We need one of the two blades for hand-held sheet-metal shears, 100,000 a year. It cuts 1.2 mm steel, often oiled, and works outdoors.

Datum: the pivot axis and the shear plane, x toward the handles.
- **Pivot:** a 6.89 mm shank; its 10 mm hexagon head seats 7 mm above the shear plane.
- **Opposing blade:** lies below the plane. Its smooth edge is a 330 mm arc that crests 2.4 mm past the centre line at x = -21 and ends at x = -59.
- **Handle:** a channel 14.5 mm wide inside, centred on the shear plane, with a 5.89 mm pin at (54, 11.7). The pin pushes with up to 1,900 N.
- **Opening stop:** the inner front corner of the handle's back lies 3.5 mm ahead of the pin and 9 mm outward. It must land on the blade after 6 degrees of relative swing.
- **Closing stop:** the other handle's edges land just under 5 mm from the pin's centre.

The blade needs a hard edge on one side of the shear plane and a tail centred on it. Forging gives both in one piece, so I use 42CrMo4, hardened right through to about 56 HRC.

The boss stands 7 mm above the plane, and the jaw thins toward its tip. A ramp leads to a 6.6 mm tail, half above and half below. Pads at the eye bring it to 14.1 mm: the lower one stands 7.1 mm from the plane, and the upper one is ground level with the boss, at 7 mm. That leaves 0.15 mm below and 0.25 mm above in the channel. The pads' rims take the closing stop. A flat ground 5.5 mm from the eye's centre takes the opening stop.

The edge mirrors the opposing arc, so the cutting angle stays even. It has a 75 degree wedge and teeth 0.15 mm deep at 1 mm pitch to hold oiled sheet. The tip leans 0.08 mm over the plane, to keep the edges pressed together. The holes are 7 and 6 mm, for 0.11 mm of running clearance. Walls have 5 degrees of draft.

CAD program (CadQuery, mm):

```python
"""Front blade."""

from math import asin, cos, radians, sin, sqrt, tan
import cadquery as cq

LINK = (54, 11.7)  # each blade tail turns in its handle here
PIN_HOLE = 6
SIDE_PLAY = 0.15  # a side
BLADE_T, TAIL_T = 7, 6.6
DRAFT, EDGE_R, STOCK = 5, 0.9, 0.5  # forging draft, edge radius, grinding stock
BOSS_T = BLADE_T + 0.3  # as forged: the outer face is ground too, for the bolt's head
TIP_X, SHOULDER_X = -59, 47.3
JAW_AND_HEEL = [(TIP_X, 4, 1.4), (TIP_X, -1.7, 1.4), (-50, -4.9, 60), (-28, -9, 200), (12.8, -13.2, 13), (13.5, 9.6, 8.5)]  # x, y, corner radius
TAIL_BACK = [(SHOULDER_X, 25, 2), (26, 24.7, 85), (8, 19.7, 50), (-14, 6.2, 10)]
EDGE_CROWN, EDGE_ARC, BEVEL = (-21, 2.4), 330, 60  # convex cutting edge, and the forged bevel behind it
WEDGE, EDGE_END, RUN_OUT_R, RUN_OUT_ANGLE = 75, -17.5, 5, 30  # the ground land at the edge, and its run-out into the throat
TOOTH_FIRST, TOOTH_PITCH, TOOTH_DEPTH, TEETH = -21, 1, 0.15, 36  # serration of the front blade's land
JAW_SET, SET_SPAN = 0.08, (-32, -53.5)  # drawn free: each tip leans over the shear plane and springs back, so the edges press with 50 N
THROAT, THROAT_ANGLE, THROAT_LEAN, THROAT_R = (-13, 3), 49, 12, 2  # the wall at which the edge ends
RAMP_ANGLE, RAMP_TOP, RAMP_UNDER = 25, (17.1, 24.7), (19.5, 24.5)  # the step that centres the tail
JAW_SLOPE = (-7, BOSS_T), (-62, 3.7)  # the jaw thins toward its tip
JAW_BACK = [(-12, -8.5, 7.3, 6), (-25, -4, 6.3, 6.5), (-43, -3, 5.1, 5.5), (-61, 0.5, 4.1, 4.5)]  # its rounding: x, y and z of the crest, width
RELIEF, RELIEF_ANGLE = [(-62, 3.5), (-50, 3.8), (-36, 4.3), (-22, 5.4), (-13, 6.9), (-9, 9)], 15  # slope behind the bevel: x, z at y = 0
EYE_R, PAD_R = 6, 5  # the pads centre the tail in its handle
BELLY_X, BELLY_ANGLE, NECK_ANGLE = 31.6, -10, -27.7  # edges that run to the eye
NECK_FLAT, NECK_L = EYE_R - STOCK, 9.3  # the opening stop: ground on the neck, to size from the eye's hole
BOLT_HOLE = 7
SHEET = 1.8
LEFT_W = 14.2  # outside width of the other handle, which nests in this blade's own
RIGHT_W = LEFT_W + 2 * (SHEET + SIDE_PLAY)


def rounded(corners, sketch, inset=0):
    """An outline from counterclockwise corners (x, y, radius), drawn on a workplane, inset if need be."""
    turns = []
    for before, corner, after in zip(corners[-1:] + corners[:-1], corners, corners[1:] + corners[:1]):
        point = cq.Vector(*corner[:2])
        come = (point - cq.Vector(*before[:2])).normalized()
        leave = (cq.Vector(*after[:2]) - point).normalized()
        bisector, half = (leave - come).normalized(), come.getAngle(leave) / 2
        side = 1 if come.cross(leave).z > 0 else -1
        point = point + bisector * (side * inset / cos(half))
        radius = corner[2] - side * inset
        run = radius * tan(half)
        turns.append((radius, point - come * run, point + bisector * (radius / cos(half) - radius), point + leave * run))
    sketch = sketch.moveTo(turns[-1][3].x, turns[-1][3].y)
    for radius, start, middle, end in turns:
        sketch = sketch.lineTo(start.x, start.y)
        if radius > 0:
            sketch = sketch.threePointArc((middle.x, middle.y), (end.x, end.y))
    return sketch.close()


def along(centre, offset, angle, x):
    """The point at x on a line of that slope which passes offset above centre."""
    return x, centre[1] + (x - centre[0]) * tan(radians(angle)) + offset / cos(radians(angle))


def round_end(centre, radius, upper, lower):
    """The corner whose rounding lies about centre, between an upper and a lower edge of those slopes."""
    reach, way = radius / sin(radians(lower - upper) / 2), radians(upper + lower) / 2
    return centre[0] + reach * cos(way), centre[1] + reach * sin(way), radius


def bevel_cone():
    """The room above the forged bevel, all along the arc of the cutting edge."""
    x, centre_y = EDGE_CROWN[0], EDGE_CROWN[1] - EDGE_ARC
    y, run = EDGE_CROWN[1] + STOCK, 1 / tan(radians(BEVEL))
    return (
        cq.Workplane("YZ", origin=(x, 0, 0))
        .polyline([(y + run, -1), (20, -1), (20, 9), (y - 9 * run, 9)])
        .close()
        .revolve(12, (centre_y, 0, 0), (centre_y, 1, 0))
        .rotate((x, centre_y, 0), (x, centre_y, 1), -3)
    )


def on_edge(x, depth=0):
    return x, EDGE_CROWN[1] - EDGE_ARC + sqrt(EDGE_ARC ** 2 - (x - EDGE_CROWN[0]) ** 2) - depth


def on_run_out(angle):
    """The point at which the run-out has turned that far from the cutting edge."""
    x, y = on_edge(EDGE_END)
    heading = -asin((EDGE_END - EDGE_CROWN[0]) / EDGE_ARC)
    turned = heading + radians(angle)
    return x + RUN_OUT_R * (sin(turned) - sin(heading)), y + RUN_OUT_R * (cos(heading) - cos(turned))


def land_cut():
    """The room that the wheel sweeps along the cutting edge."""
    teeth = [on_edge(TOOTH_FIRST - k * TOOTH_PITCH / 2, TOOTH_DEPTH * (k % 2)) for k in range(2 * TEETH + 1)]
    tip, throat = on_edge(TIP_X - 2), on_run_out(RUN_OUT_ANGLE)
    slope = cq.Vector(0, -cos(radians(WEDGE)), sin(radians(WEDGE)))
    room = (
        cq.Workplane("XY", origin=(slope * -1).toTuple())
        .moveTo(*on_edge(EDGE_END))
        .threePointArc(on_edge((EDGE_END + TOOTH_FIRST) / 2), teeth[0])
    )
    for tooth in teeth[1:]:
        room = room.lineTo(*tooth)
    room = (
        room.threePointArc(on_edge((teeth[-1][0] + tip[0]) / 2), tip)
        .lineTo(tip[0], 6)
        .lineTo(throat[0], 6)
        .lineTo(*throat)
        .threePointArc(on_run_out(RUN_OUT_ANGLE / 2), on_edge(EDGE_END))
        .close()
    )
    return cq.Solid.extrudeLinear(cq.Face.makeFromWires(room.val()), slope * 6)


def rim(part):
    """The edges between the side walls and the faces that look up."""
    walls = part.faces().filter(lambda f: abs(f.normalAt().normalized().z) < 0.2).edges().vals()
    tops = part.faces().filter(lambda f: f.normalAt().normalized().z > 0.5).edges()
    return tops.filter(lambda e: any(e.isSame(wall) for wall in walls))


def forged(outline, z):
    """The outline from the parting to height z, narrowing with the draft."""
    parting = rounded(outline, cq.Workplane("XY", origin=(0, 0, -STOCK)))
    end = rounded(outline, cq.Workplane("XY", origin=(0, 0, z)), abs(z + STOCK) * tan(radians(DRAFT)))
    return cq.Workplane(obj=cq.Solid.makeLoft([parting.val(), end.val()], True))


def jaw_back():
    """The room above the rounded back of the jaw."""
    sections = []
    for x, y, z, width in JAW_BACK:
        end = (x, y - width, z - 0.4 * width)
        back = cq.Edge.makeTangentArc(cq.Vector(x, y, z), cq.Vector(0, -1, -0.05), cq.Vector(*end))
        rest = cq.Wire.makePolygon([cq.Vector(*p) for p in (end, (x, y - width, 9), (x, y, 9), (x, y, z))])
        sections.append(cq.Wire.assembleEdges([back, *rest.Edges()]))
    return cq.Solid.makeLoft(sections)


def relief_cut():
    """The room above the slope behind the bevel."""
    section = cq.Workplane("XZ").spline(RELIEF).lineTo(RELIEF[0][0], RELIEF[-1][1]).close()
    face = cq.Face.makeFromWires(section.val())
    slope = cq.Vector(0, cos(radians(RELIEF_ANGLE)), -sin(radians(RELIEF_ANGLE)))
    return cq.Workplane(obj=cq.Solid.extrudeLinear(face, slope * 9)).union(cq.Solid.extrudeLinear(face, slope * -9))


outline = [
    *JAW_AND_HEEL,
    (*along(LINK, -EYE_R, BELLY_ANGLE, BELLY_X), 20),
    round_end(LINK, EYE_R, NECK_ANGLE, BELLY_ANGLE),
    (*along(LINK, EYE_R, NECK_ANGLE, SHOULDER_X), 1),
    *TAIL_BACK,
]

# upright plane across the ramp, 50 behind the origin
ramp_cos, ramp_sin = cos(radians(RAMP_ANGLE)), sin(radians(RAMP_ANGLE))
ramp = cq.Plane((-50 * ramp_sin, 50 * ramp_cos, 0), (ramp_cos, ramp_sin, 0), (ramp_sin, -ramp_cos, 0))

throat_wall = cq.Plane(
    cq.Location((*THROAT, 0), (0, 0, 1), THROAT_ANGLE) * cq.Location((0, 0, 0), (1, 0, 0), 90 + THROAT_LEAN)
)
throat = (
    bevel_cone()
    .cut(cq.Workplane(throat_wall).rect(100, 100).extrude(50))
    .edges(cq.selectors.NearestToPointSelector((THROAT[0], 1, BLADE_T / 2)))
    .fillet(THROAT_R)
)

# above the parting: jaw, boss and half the tail
upper = forged(outline, BOSS_T)
upper = upper.cut(
    rounded(
        [(RAMP_TOP[0], 9, 0), (RAMP_TOP[0], BOSS_T, 0), (RAMP_TOP[1], TAIL_T / 2, 3), (70, TAIL_T / 2, 0), (70, 9, 0)],
        cq.Workplane(ramp),
    ).extrude(100)
)
upper = upper.cut(
    cq.Workplane("XZ", origin=(0, 20, 0))
    .polyline([*JAW_SLOPE, (JAW_SLOPE[1][0], 9), (JAW_SLOPE[0][0], 9)])
    .close()
    .extrude(40)
)
upper = rim(upper).fillet(EDGE_R)
upper = upper.cut(jaw_back()).cut(relief_cut()).cut(throat)

# below it: the other half of the tail
lower = forged(outline, -TAIL_T / 2).faces("<Z").edges().fillet(EDGE_R)
lower = lower.cut(
    cq.Workplane(ramp)
    .polyline([(-70, 0), (RAMP_UNDER[0], 0), (RAMP_UNDER[1], -TAIL_T / 2), (RAMP_UNDER[1], -9), (-70, -9)])
    .close()
    .extrude(100)
)

blade = upper.union(lower)

# pads
pad_height = RIGHT_W / 2 - SHEET - SIDE_PLAY
for way in (1, -1):
    blade = blade.union(
        cq.Workplane(cq.Plane((*LINK, way * TAIL_T / 2), (1, 0, 0), (0, 0, way)))
        .circle(PAD_R)
        .extrude(pad_height - TAIL_T / 2, taper=DRAFT)
    )

# ground inner face, with the jaw's set
blade = blade.cut(
    cq.Workplane(ramp)
    .polyline([
        (RAMP_UNDER[0], 0),
        (SET_SPAN[0], 0),
        (2 * SET_SPAN[1] - SET_SPAN[0], -2 * JAW_SET),
        (TIP_X - 20, -1),
        (RAMP_UNDER[0], -1),
    ])
    .close()
    .extrude(100)
)

# ground outer face
blade = blade.cut(cq.Workplane("XY", origin=(0, 0, BLADE_T)).rect(200, 100).extrude(9))

# opening stop
blade = blade.cut(
    cq.Workplane("XY")
    .box(20, 1, 20, centered=(False, False, True))
    .translate((-NECK_L, NECK_FLAT, 0))
    .rotate((0, 0, 0), (0, 0, 1), NECK_ANGLE)
    .translate((*LINK, 0))
)

blade = blade.cut(land_cut())

# holes for the bolt and the pin
blade = blade.cut(cq.Workplane("XY", origin=(0, 0, -10)).circle(BOLT_HOLE / 2).extrude(20))
blade = blade.cut(cq.Workplane("XY", origin=(*LINK, -10)).circle(PIN_HOLE / 2).extrude(20))

result = blade
```
